- Job: join one long side of an air conditioner's case to a cabinet door and press a weather gasket on the door.
- Datum: the case's side face at mid-height, in the plane where the gasket touches the flange. "In" means toward the cabinet.
- Door: M6 bolts 10.5 out from the case, at heights 0, ±105, ±220 and ±316. Its flat land ends 23.5 out.
- Case: 0.8 sheet, 750 high. 3.2 rivets 10.2 in at heights 0 and ±298, and 14.2 in at ±255. They also bond the flange to the case's earth.
- A cover strip occupies the case's side from 20.2 in.
- The frame's top and bottom members begin at heights ±375.
- Load: up to 450 N along the side when a 30 kg unit is jolted at 3 g.
- Outdoor damp, -40 to 55 °C; 8,000 a year.

Two faces at right angles, one for the door and one for the case, ask for a plain angle. Bent from sheet it needs no tool of its own, and the holes are punched in the flat blank.

I use 1.2 mm galvanised steel, thicker than the case, because the door leg must keep the gasket pressed over as much as 115 mm between bolts. The door leg reaches 18.5 mm out from the case. That leaves 8 mm from the bolts' line to its edge and stays on the flat land. The case leg is 20 mm, enough for both rivet rows and just short of the cover strip.

The five rivets share 450 N, or 90 N each. The bolt holes are 8 mm for M6, so all the bolts find the door's holes despite the tolerances of two makers. The rivet holes are a tight 3.3 mm. Powder coat finishes it, but the rivet holes are masked: 0.06 mm of coat on their walls would leave 3.18 mm, too little for a 3.2 rivet, and would insulate the flange from the case's earth.

CAD program (CadQuery, mm):

```python
"""Side flange. x runs out from the case's side face, -y in toward the cabinet, z up from mid-height; the gasket's plane lies at y = -68.8."""

import cadquery as cq

WIDTH, HEIGHT = 450, 750  # over all that passes the door's cut-out, the rear panel's returns too
T = 0.8
T_HEAVY = 1.2
REAR_PLAY = 0.7  # each side, between the case and the rear panel's returns, for coats and bends
CASE_W = WIDTH - 2 * (T + REAR_PLAY)  # over the two sides
SIDE = CASE_W / 2
RIVET_HOLE = 3.3
FLANGE, FLANGE_Y, FLANGE_LEG = 17, -70, 20
FLANGE_HOLE, FLANGE_HOLE_OUT = 8, 9
FLANGE_HOLE_Z = (-316, -220, -105, 0, 105, 220, 316)
FLANGE_RIVET_Y = -79
FLANGE_RIVETS = ((FLANGE_RIVET_Y, -298), (-83, -255), (FLANGE_RIVET_Y, 0), (-83, 255), (FLANGE_RIVET_Y, 298))

DOOR_BOLTS = [(WIDTH / 2 + FLANGE_HOLE_OUT - SIDE, z) for z in FLANGE_HOLE_Z]

reach = 4
back = FLANGE_Y + T_HEAVY
edge = WIDTH / 2 + FLANGE - SIDE

angle = (
    cq.Workplane("XY")
    .polyline([
        (edge, back),
        (0, back),
        (0, back - FLANGE_LEG),
        (T_HEAVY, back - FLANGE_LEG),
        (T_HEAVY, FLANGE_Y),
        (edge, FLANGE_Y),
    ])
    .close()
    .extrude(HEIGHT / 2, both=True)
)
angle = angle.edges(cq.selectors.NearestToPointSelector((T_HEAVY, FLANGE_Y, 0))).fillet(T_HEAVY)
angle = angle.edges(cq.selectors.NearestToPointSelector((0, back, 0))).fillet(2 * T_HEAVY)

bolt_holes = (
    cq.Workplane("XZ", origin=(0, FLANGE_Y, 0))
    .pushPoints(DOOR_BOLTS)
    .circle(FLANGE_HOLE / 2)
    .extrude(reach, both=True)
)
rivet_holes = (
    cq.Workplane("YZ", origin=(T_HEAVY, 0, 0))
    .pushPoints(FLANGE_RIVETS)
    .circle(RIVET_HOLE / 2)
    .extrude(reach, both=True)
)

result = angle.cut(bolt_holes).cut(rivet_holes)
```
